- Joins a flat link to the carrier of a robot thumb, one on each side.
- Datum: the thumb's middle plane; distances run outward from it.
- Carrier: solid steel up to 6.2 mm, with a reamed 2.0 mm hole that runs in to the middle plane.
- Link: 1.5 mm thick, between 6.3 and 7.8 mm, with a 2.1 mm eye. It swings about 30° on this part and must not come off.
- Load across the axis: 142 N, held.
- Its twin from the other side uses the same hole, so stop short of the middle plane.
- A cover leaves room out to 10 mm.
- Slow movement, greased, indoors, and never taken apart in normal service.
- 20,000 a year.

A pin with a flat head does this job: one end is pressed into the carrier and the other is the link's journal. Cold heading makes that shape from wire with almost no waste, and the shank is then ground to 2.02 mm along its whole length. That one diameter gives a 0.02 mm press in the carrier and 0.08 mm of play in the link's eye.

The shank is 5.5 mm long. With the head's underside at 7.9 mm it holds the link with 0.1 mm of play on each side, sits 3.8 mm deep in the steel and ends 2.4 mm from the middle plane.

The link pulls 0.85 mm outside the carrier: 142 × 0.85 / 0.81 mm³ = 150 MPa in bending, which cold-worked 304 carries without hardening. The head is 4 mm across and 0.6 mm thick, enough to keep the link on.

CAD program (FreeCAD, mm):

```python
"""Link stud."""

import FreeCAD as App
import Part
from FreeCAD import Vector

STUD_HEAD_D, STUD_HEAD_H = 4, 0.6
STUD_D = 2.02
STUD_L = 5.5


def stud_profile():
    """The link stud, with the underside of its head at z = 0."""
    shank, head = STUD_D / 2, STUD_HEAD_D / 2
    return [(0, -STUD_L), (shank - 0.2, -STUD_L), (shank, 0.4 - STUD_L), (shank, 0), (head, 0), (head, STUD_HEAD_H - 0.2), (head - 0.2, STUD_HEAD_H), (0, STUD_HEAD_H)]


points = [Vector(x, 0, z) for x, z in stud_profile()]
profile = Part.Face(Part.makePolygon(points + points[:1]))
stud = profile.revolve(Vector(0, 0, 0), Vector(0, 0, 1), 360)

result = stud
Part.show(result)
```
